A motor that lifts a surgical arm lies on its side above a flat turret plate, and needs a support. Datum: the turret plate's top, the point under the motor's axis, and the motor's mounting face.

- Motor: 101 mm across, axis 51.1 mm above the plate, with a 44 mm spigot 3 mm long and four M5 threads on a 64 mm circle. Its capstan points forward through the support.
- A cable sector swings from 17.5 mm in front of the mounting face. Capstan and sector are 1.3 mm apart.
- Turret plate: M6 threads at 56 mm to each side, and 6 mm pins, one round and one diamond, 8 mm proud, at 38 mm to each side, all 6 mm in front of the mounting face.
- Load: 590 N at the capstan, nearly level and across its axis.
- Screws must be reachable from above.
- One per arm, 300 arms a year.

The load is modest: 590 N at 51 mm height is 30 N m, or about 270 N at each of two screws 112 mm apart. Position is what counts, with 1.3 mm between capstan and sector. So this is one flat piece of 12 mm 6061, standing on its edge, with no bend or weld to creep.

It is laser cut with spare metal on the foot. Foot and 44 mm bore are then milled in one set-up, which fixes the axis height. Two pin holes in the foot set it sideways.

Above the foot it is 92 mm wide with a rounded top. At the foot, ears widen it to 132 mm. They are only 20 mm high, so the M6 screws go straight down beside the upright part. The motor's screw heads are sunk 5.3 mm into the front, and 5.5 mm stays free to the sector.

The model, in build123d:

```python
"""J2 motor bracket. The origin lies on J2, the arm's shoulder hinge; y is up, and z runs forward along the motor's axis.
The turret plate's top is at y = -222, the motor's axis at x = 49.0 and y = -170.9, and its mounting face at z = 83.5."""

import math
from build123d import *

SHOULDER_Z = 1205  # height of J2, the shoulder's hinge, above the floor


def polar(r, angle):
    return r * math.cos(math.radians(angle)), r * math.sin(math.radians(angle))


CLEAR = {3: 3.4, 4: 4.5, 5: 5.5, 6: 6.6, 8: 9, 10: 11}
HEAD = {3: 5.5, 4: 7, 5: 8.5, 6: 10, 8: 13, 10: 16}
FACING = {"+X": Rot(0, 90, 0), "-X": Rot(0, -90, 0), "+Y": Rot(-90, 0, 0), "-Y": Rot(90, 0, 0), "+Z": Rot(0, 0, 0), "-Z": Rot(180, 0, 0)}
DOWN = (Align.CENTER, Align.CENTER, Align.MAX)
DOWEL_PLAY = 0.02


def spots(face, at, points):
    """Places on the face that looks toward `face`, each with its z pointing out; a point is the two other coordinates, in the order x, y, z."""
    k = "XYZ".index(face[1])
    return [Pos(*p[:k], at, *p[k:]) * FACING[face] for p in points]


def circle(r, count, first=0, centre=(0, 0)):
    return [(centre[0] + x, centre[1] + y) for x, y in (polar(r, first + 360 * k / count) for k in range(count))]


def left_and_right(points):
    """An outline from its half at x > 0."""
    return [*points, *((-p[0], *p[1:]) for p in reversed(points) if p[0])]


def outline(points, plane=Plane.XY):
    """A face through corners (u, v) or (u, v, radius)."""
    ends, edges = [], []
    for before, corner, after in zip(points[-1:] + points[:-1], points, points[1:] + points[:1]):
        c, r = Vector(*corner[:2]), corner[2] if len(corner) > 2 else 0
        a, b = ((Vector(*p[:2]) - c).normalized() for p in (before, after))
        half = math.radians(a.get_angle(b)) / 2
        ends.append((c + a * (r / math.tan(half)), c + b * (r / math.tan(half))))
        edges.append([Edge.make_three_point_arc(ends[-1][0], c + (a + b).normalized() * (r / math.sin(half) - r), ends[-1][1])] if r else [])
    lines = [[Edge.make_line(p[1], q[0])] if (p[1] - q[0]).length > 1e-6 else [] for p, q in zip(ends, ends[1:] + ends[:1])]
    return plane * Face(Wire([e for arc, line in zip(edges, lines) for e in arc + line]))


def along_z(face, low, high, taper=0, mode=Mode.ADD):
    extrude(Pos(0, 0, low) * face, high - low, dir=(0, 0, 1), taper=taper, mode=mode)


def bore(places, d, depth):
    with Locations(*places):
        Cylinder(d / 2, depth, align=DOWN, mode=Mode.SUBTRACT)


def clearance(places, size, depth, sunk=0):
    bore(places, CLEAR[size], depth)
    if sunk:
        bore(places, HEAD[size] + (0.5 if size < 5 else 1), sunk)


BEARINGS = {"6003": (17, 35, 10), "6001": (12, 28, 8), "6902": (15, 28, 7), "6901": (12, 24, 6), "6800": (10, 19, 5), "688": (8, 16, 5), "6005": (25, 47, 12), "6805": (25, 37, 7), "6804": (20, 32, 7), "6900": (10, 22, 6),
            "100x125": (100, 125, 13), "60x78": (60, 78, 10), "40x52": (40, 52, 7)}
CABLE_GAP = 1.8  # between a capstan and its drum, in diameters of the cable
HEAVY_CABLE = 0.7
SPRING_GAP = 1.2
ENCODER_FLANGE = 1.5
BRACKET_FACE = 31.5
SOCKET_HIGH = 9
PLUG_POST = 5


class Motor:
    """Mounting face on z = 0, the capstan below it, brake, encoder and socket on top. track: the depths of the capstan's first and last pin."""

    def __init__(self, **sizes):
        self.__dict__.update(sizes)
        self.r, self.cap_screws = self.stator / 2 + 8, circle(self.stator / 2 + 4, 4, 45)
        self.stack_z = self.wall + 1.5 + self.coil
        self.top = self.stack_z + self.stack + self.coil + 4.5
        self.brake_z = self.top + self.cap
        self.encoder_z = self.brake_z + self.brake_long
        self.spring_z = self.brake_z - 1.5 - SPRING_GAP
        self.rear_z = self.spring_z - BEARINGS[self.rear][2]
        self.feet, self.brake_screws = circle(self.foot_r, 4, 45), circle(self.brake_pcd / 2, 3, 90)
        self.bracket_at = Pos(0, 0, self.encoder_z + ENCODER_FLANGE)
        self.socket_at = self.bracket_at * Pos(0, -BRACKET_FACE, SOCKET_HIGH) * FACING["-Y"]
        self.plug_at = self.socket_at * Pos(0, 0, PLUG_POST)
        self.key_at = Pos(0, self.hub_bore / 2 - 0.6 * self.key, self.brake_z + self.hub_long / 2)


LARGE = Motor(stator=85, stack=23, coil=5.5, gap_d=63, rotor_bore=51, rated=2.4, peak=6.7, grams=(291, 174, 191), front="6003", rear="6001", wall=9, cap=8, pilot=44, foot_r=32, foot=5, foot_long=16, plate=12, capstan=13, track=(15.5, 39.5),
              cable=HEAVY_CABLE, brake=5, brake_d=83.5, brake_long=20, brake_pcd=76, brake_screw=(4, 30), disc=4, hub=24, hub_bore=11, hub_long=12, key=4, key_long=10, brake_grams=(600, 70))


def motor_seat(place, m):
    """Pilot bore and sunk screw holes in the plate that carries a motor."""
    back = place * Pos(0, 0, -m.plate) * FACING["-Z"]
    bore([back], m.pilot, m.plate)
    clearance([back * Pos(*p) for p in m.feet], m.foot, m.plate, sunk=m.foot + 0.3)


TURRET_Z = 967
PLATE_LOW = TURRET_Z - SHOULDER_Z
PLATE_TOP = PLATE_LOW + 16
SECTOR_R = 170
SECTOR_Z = 101
SECTOR_WIDE = 20
J2_MOTOR_ANGLE = -74
J2_APART = SECTOR_R + CABLE_GAP * HEAVY_CABLE + LARGE.capstan / 2
J2_MOTOR_XY, J2_MOTOR_Z = polar(J2_APART, J2_MOTOR_ANGLE), SECTOR_Z + (SECTOR_WIDE - sum(LARGE.track)) / 2
J2_MOTOR = Pos(*J2_MOTOR_XY, J2_MOTOR_Z) * Rot(0, 180, 0) * Rot(0, 0, 90)
BRACKET_SCREWS, BRACKET_DOWELS = ([(J2_MOTOR_XY[0] + s * dx, J2_MOTOR_Z + LARGE.plate / 2) for s in (-1, 1)] for dx in (56, 38))
BRACKET_EAR = 20

x, y = J2_MOTOR_XY
with BuildPart() as bracket:
    along_z(Pos(x, 0) * outline(left_and_right([(66, PLATE_TOP), (66, PLATE_TOP + BRACKET_EAR), (46, PLATE_TOP + BRACKET_EAR, 3), (46, y + 44, 30)])), J2_MOTOR_Z, J2_MOTOR_Z + LARGE.plate)
    motor_seat(J2_MOTOR, LARGE)
    clearance(spots("-Y", PLATE_TOP, BRACKET_SCREWS), 6, BRACKET_EAR)
    bore(spots("-Y", PLATE_TOP, BRACKET_DOWELS), 6 + DOWEL_PLAY, 10)

result = bracket.part
```
